The cable sockets of a robot sit on a flat steel plate that closes a window in its cast base. The joint between plate and base must keep abrasive dust out. 300 a year.

Datum: the middle of the window.

- Plate: 262 by 188 mm, corners of 10 mm radius.
- Window: 220 by 146 mm, corners of 25 mm radius. The seat round it is left as cast and painted.
- Six screws at (±120, ±72) and (0, ±83) mm. Each passes through a steel spacer, 10 mm across and 4 mm high, which sets the gap.
- The plate comes off for service. No pressure, 0 to 40 °C.

An as-cast seat is not flat enough for a thin, hard gasket, and the spacers fix the gap at 4 mm. Closed-cell foam 6 mm thick is squeezed by a third there. It follows the casting's unevenness and needs little force from the screws.

The outline follows the plate and the opening follows the window, which leaves a band 21 mm wide along the sides. Holes of 10.4 mm clear the spacers, so no foam is trapped under them. The narrowest strip, between a middle hole and the window, is 4.8 mm. The sheet is laser-cut, so no cutting die is needed.

CAD program (build123d, mm):

```python
"""Connector gasket."""

import math
from build123d import *

CUT = Mode.SUBTRACT
CENTRE = ((0, 0),)


def polar(radius, angle, about=(0, 0)):
    return (about[0] + radius * math.cos(math.radians(angle)), about[1] + radius * math.sin(math.radians(angle)))


def grid(xs, ys):
    return [(x, y) for x in xs for y in ys]


def both(value):
    return (-value, value)


def belt(circles, inset=0.0):
    """The outline round circles (x, y, r), anticlockwise; a negative r is a hollow."""
    runs = []
    for (x0, y0, r0), (x1, y1, r1) in zip(circles, circles[1:] + circles[:1]):
        side = math.degrees(math.atan2(y1 - y0, x1 - x0) - math.acos((r0 - r1) / math.hypot(x1 - x0, y1 - y0)))
        runs.append(Edge.make_line(polar(r0 - inset, side, (x0, y0)), polar(r1 - inset, side, (x1, y1))))
    arcs = [Edge.make_tangent_arc(a @ 1, a % 1, b @ 0) for a, b in zip(runs, runs[1:] + runs[:1])]
    return Face(Wire([edge for pair in zip(runs, arcs) for edge in pair]))


def oblong(width, height, r, at=(0, 0)):
    return [(at[0] + i * (width / 2 - r), at[1] + j * (height / 2 - r), r) for i, j in ((1, -1), (1, 1), (-1, 1), (-1, -1))]


def disc(d, z0, z1, at=CENTRE, mode=Mode.ADD, plane=Plane.XY):
    with Locations(*[plane.location * Pos(x, y, (z0 + z1) / 2) for x, y in at]):
        Cylinder(d / 2, abs(z1 - z0), mode=mode)


RECESS = oblong(220, 146, 25, (0, 128))
BASE_BACK = Plane((0, 336, 128), x_dir=(-1, 0, 0), z_dir=(0, 1, 0))  # seat of the connector plate
PANEL = oblong(262, 188, 10)
GASKET_T, PANEL_SPACER = 6, (6.4, 10, 4)  # the spacers let the foam be squeezed by a third
PANEL_SCREWS = [*grid(both(120), both(72)), *grid([0], both(83))]

with BuildPart() as gasket:
    extrude(belt(PANEL), GASKET_T)
    extrude(Pos(0, -BASE_BACK.origin.Z) * belt(RECESS), GASKET_T, mode=CUT)
    disc(PANEL_SPACER[1] + 0.4, 0, GASKET_T, PANEL_SCREWS, CUT)

result = gasket.part
```
